Lid of a sealed drive box on a motor. Datum: rim plane, centre line, front edge; y runs rearwards.

- Tray rim: 70 x 188, corners R2.5. A rubber cord stands 0.4 proud, its middle line 2.1 from the edge; at the rear it cuts the corners.
- M3 threads in the tray: (±20, 10) and (±27.4, 121.5) inside the cord; (±31, 184.3) outside it.
- Parts below: up to 12.3 high from y = 68 to 160; under 6 in front of y = 50.
- Clear lamp cover on top: 38 x 23 at (0, 66), one M3 screw at (-3, 66.5), light guides 2.5 across at (-12, 65.7), (-12, 61.6), (9.3, 63.5) and (14, 63.5).
- Total height of the box with that cover: 35, of which the tray takes 14.7 below the rim.
- Live parts at 560 V and about 85 °C inside; IP54.
- 3,000 a year.

The lid shields live electronics, sheds heat and has to lie flat on a cord, so it is metal. A380 die casting forms the bosses and curved front in one shot at this volume; only the rim is milled and the holes drilled.

It is 16 mm high with a 12.8 mm room, 0.5 above the tallest parts. The front curves down, since the parts there are low. The rim is 3.8 mm wide and covers the cord.

The four screws inside the cord pass through bosses and sit in wells 8 mm above the rim, wide enough for sealing washers. The two rear screws lie outside the cord on 4 mm steps and need none.

The lid can be touched and covers 560 V, so it is earthed through the tray by its two rear screws. The other four sit on nylon washers and can't be relied on for that, nor could the rear ones on paint. So the two rear steps are masked when the lid is painted, and each rear screw has a serrated M3 washer, 6 mm across and 0.9 thick, under its head. An M3 x 10 screw then goes 5.1 mm into the tray, which is ample. The tray's designer is asked to keep those two threads free of paint, since the bond runs through them.

Four 3 mm holes pass the light guides. The lamp cover's M3 thread is blind in a 9.5 mm boss, so it opens no leak. Inside draft is 2.5°. Five grooves 0.6 mm deep run along the top.

The model, in build123d:

```python
"""Drive lid."""

import functools
import math
from build123d import *

PITCH = {3: 0.5, 4: 0.7, 5: 0.8, 8: 1.25}
CLEAR = {3: 3.4, 4: 4.5, 5: 5.5}
DRAFT_OUT = 1.2
DRAFT_IN = 2.5
CAST_FILLET = 0.8
BOX_W = 70
BOX_L = 188
BOX_CORNER = 2.5
BOX_WALL = 4.2
LID_H, LID_ROOM, LID_DRAFT, LID_EDGE = 16, 12.8, 2.5, 0.8
SHOULDER_H, SHOULDER_END, CROWN_W, NOSE_W = 15.3, 155, 47, 41
NOSE, SHOULDER_NOSE = (44, 11.9), (49, 9.2)  # length of the curve, and its height at the front
NOTCH, NOTCH_H = (25.5, 179), 4
FRONT_SCREWS = [(side * 20, 10) for side in (-1, 1)]
MID_SCREWS = [(side * 27.4, 121.5) for side in (-1, 1)]
REAR_SCREWS = [(side * 31, 184.3) for side in (-1, 1)]
LID_BORE, LID_SEAT, LID_BOSS, MID_RELIEF, MID_BULGE = 8, 8, 8, 8, 7.55
GROOVE_W, GROOVE_PITCH, GROOVE_DEEP, GROOVE_RUN, GROOVE_BREAK = 6, 7.8, 0.6, (87, 169.5), (121, 137)
PANE_AT = 66
PANE_SCREW = (-3, 0.5)
PANE_SEAT = 2
PANE_WASHER = (3.2, 6, 0.5)  # seals the screw
LAMPS = [(-12, -0.3), (-12, -4.4), (9.3, -2.5), (14, -2.5)]
PIPE_HOLE = 3
POST_D = 7
UP, DOWN = (Align.CENTER, Align.CENTER, Align.MIN), (Align.CENTER, Align.CENTER, Align.MAX)
FROM_FRONT = (Align.CENTER, Align.MIN)


def slope(angle):
    return math.tan(math.radians(angle))


def hole_depths(d, engaged):
    """How deep a blind hole is tapped and drilled for a screw that goes so far in."""
    tapped = math.ceil((engaged + 1.5 * PITCH[d]) * 10 + 0.5) / 10
    return tapped, math.ceil((tapped + 1.5 * PITCH[d]) * 10 + 0.5) / 10


def tap_drill(d):
    return round(d - PITCH[d] + 0.01, 1)


def tapped_hole(d, engaged):
    """A blind tapped hole down from each current location."""
    tapped, drilled = hole_depths(d, engaged)
    Cylinder(d / 2, tapped, align=DOWN, mode=Mode.SUBTRACT)
    Cylinder(tap_drill(d) / 2, drilled, align=DOWN, mode=Mode.SUBTRACT)


def facing_up(points, z):
    return [Location((x, y, z)) for x, y in points]


def box_outline(inset=0.0, start=0.0, end=BOX_L):
    with BuildSketch() as outline:
        with Locations((0, start + inset)):
            RectangleRounded(BOX_W - 2 * inset, end - start - 2 * inset, BOX_CORNER, align=FROM_FRONT)
    return outline.sketch


def screw_bosses(d):
    """Bosses for the front and middle lid screws, tied to the nearest wall."""
    with BuildSketch() as bosses:
        for x, y in FRONT_SCREWS:
            with Locations((x, y - 3)):
                SlotOverall(d + 6, d, rotation=90)
        for x, y in MID_SCREWS:
            with Locations((x + math.copysign(2, x), y)):
                SlotOverall(d + 4, d)
        add(box_outline(1.5), mode=Mode.INTERSECT)
    return bosses.sketch


def side_view(high, nose, end=BOX_L + 1):
    """The lid from the side: level at that height, and curving down over the nose."""
    with BuildSketch(Plane.YZ) as view:
        with BuildLine():
            TangentArc((nose[0], high), (-1, nose[1] - 0.3), tangent=(-1, 0))
            Polyline((-1, nose[1] - 0.3), (-1, -1), (end, -1), (end, high), (nose[0], high))
        make_face()
    return view.sketch


def notched_outline(inset, notch):
    """The lid from above, less its two rear corners."""
    x, front, rear = BOX_W / 2 - inset, inset, BOX_L - inset
    with BuildSketch() as outline:
        Polygon((-x, front), (x, front), (x, notch[1]), notch, (notch[0], rear), (-notch[0], rear), (-notch[0], notch[1]), (-x, notch[1]), align=None)
        fillet(outline.vertices(), BOX_CORNER)
    return outline.sketch


def lid_body(high, nose, outline):
    with BuildPart() as body:
        extrude(outline, amount=LID_H + 1, taper=LID_DRAFT)
        extrude(side_view(high, nose), amount=BOX_W, both=True, mode=Mode.INTERSECT)
    return body.part


PANE_HOLES = [(x, PANE_AT + y) for x, y in LAMPS]
PANE_SCREW_AT = (PANE_SCREW[0], PANE_AT + PANE_SCREW[1])
PANE_ENGAGED, PANE_BOSS = 8 - PANE_SEAT - PANE_WASHER[2], 9.5


@functools.cache
def lid_casting(stock=0.0):
    """The lid before its holes; stock lies on the rim."""
    lean = slope(LID_DRAFT)
    outline = notched_outline(0, (NOTCH[0] + NOTCH_H * lean, NOTCH[1] + NOTCH_H * lean))
    with BuildPart() as shoulders:
        add(lid_body(SHOULDER_H, SHOULDER_NOSE, outline))
        fillet([e for e in shoulders.edges() if e.bounding_box().min.Z > 1], LID_EDGE)
    with BuildPart() as crown:
        add(lid_body(LID_H, NOSE, outline))
        fillet([e for e in crown.edges() if e.bounding_box().min.Z > 1], LID_EDGE)
        with BuildSketch(Plane.XY.offset(LID_SEAT)):
            half = [(NOSE_W / 2, -2), (CROWN_W / 2, PANE_AT), (CROWN_W / 2, SHOULDER_END), (BOX_W, SHOULDER_END), (BOX_W, BOX_L + 2)]
            Polygon(*half, *[(-x, y) for x, y in half[::-1]], align=None)
            with Locations(*MID_SCREWS):
                Circle(MID_RELIEF, mode=Mode.SUBTRACT)
        extrude(amount=LID_H, taper=LID_DRAFT, mode=Mode.INTERSECT)
    with BuildPart() as lid:
        extrude(box_outline(), amount=NOTCH_H, taper=LID_DRAFT)
        if stock:
            extrude(box_outline(), amount=-stock)
        add(shoulders.part)
        add(crown.part)
        with Locations(*MID_SCREWS):
            Cone(MID_BULGE, MID_BULGE - SHOULDER_H * slope(DRAFT_OUT), SHOULDER_H, align=UP)
        # the room, with its bosses
        inner = notched_outline(BOX_WALL - 0.4, (NOTCH[0] - 3, NOTCH[1] - 3))
        with BuildPart(mode=Mode.PRIVATE) as room:
            add(lid_body(LID_ROOM, (SHOULDER_NOSE[0], SHOULDER_NOSE[1] - 2.5), inner))
            fillet([e for e in room.edges() if e.bounding_box().min.Z > 1], CAST_FILLET)
            if stock:
                extrude(inner, amount=-stock)
            extrude(Pos(0, 0, -stock) * screw_bosses(LID_BOSS), amount=LID_H, taper=-DRAFT_IN, mode=Mode.SUBTRACT)
            extrude(Pos(0, 0, LID_SEAT - 2) * screw_bosses(LID_BORE + 3.6), amount=LID_H, taper=-DRAFT_IN, mode=Mode.SUBTRACT)
            with Locations((*PANE_SCREW_AT, LID_H - PANE_BOSS)):
                Cone(POST_D / 2, POST_D / 2 + PANE_BOSS * slope(DRAFT_IN), PANE_BOSS, align=UP, mode=Mode.SUBTRACT)
        add(room.part, mode=Mode.SUBTRACT)
        # five cooling grooves, the inner three broken in the middle
        with BuildSketch(Plane.XY.offset(LID_H)):
            for k in range(-2, 3):
                for start, end in [GROOVE_RUN] if abs(k) == 2 else [(GROOVE_RUN[0], GROOVE_BREAK[0]), (GROOVE_BREAK[1], GROOVE_RUN[1])]:
                    with Locations((k * GROOVE_PITCH, start)):
                        Rectangle(GROOVE_W, end - start, align=FROM_FRONT)
        extrude(amount=-GROOVE_DEEP, taper=30, mode=Mode.SUBTRACT)
        with Locations(*facing_up(FRONT_SCREWS + MID_SCREWS, LID_SEAT)):
            Cone(LID_BORE / 2 - 0.2, LID_BORE / 2 - 0.2 + LID_H * slope(DRAFT_IN), LID_H, align=UP, mode=Mode.SUBTRACT)
    return lid.part


with BuildPart() as lid:
    add(lid_casting())
    for points, d in ((FRONT_SCREWS + MID_SCREWS, CLEAR[3]), (PANE_HOLES, PIPE_HOLE)):
        with Locations(*points):
            Cylinder(d / 2, LID_H, align=UP, mode=Mode.SUBTRACT)
    # these two screws earth the lid: their steps stay free of paint, under serrated washers
    with Locations(*REAR_SCREWS):
        Cylinder(CLEAR[3] / 2, NOTCH_H, align=UP, mode=Mode.SUBTRACT)
    with Locations((*PANE_SCREW_AT, LID_H)):
        tapped_hole(3, PANE_ENGAGED)

result = lid.part
```
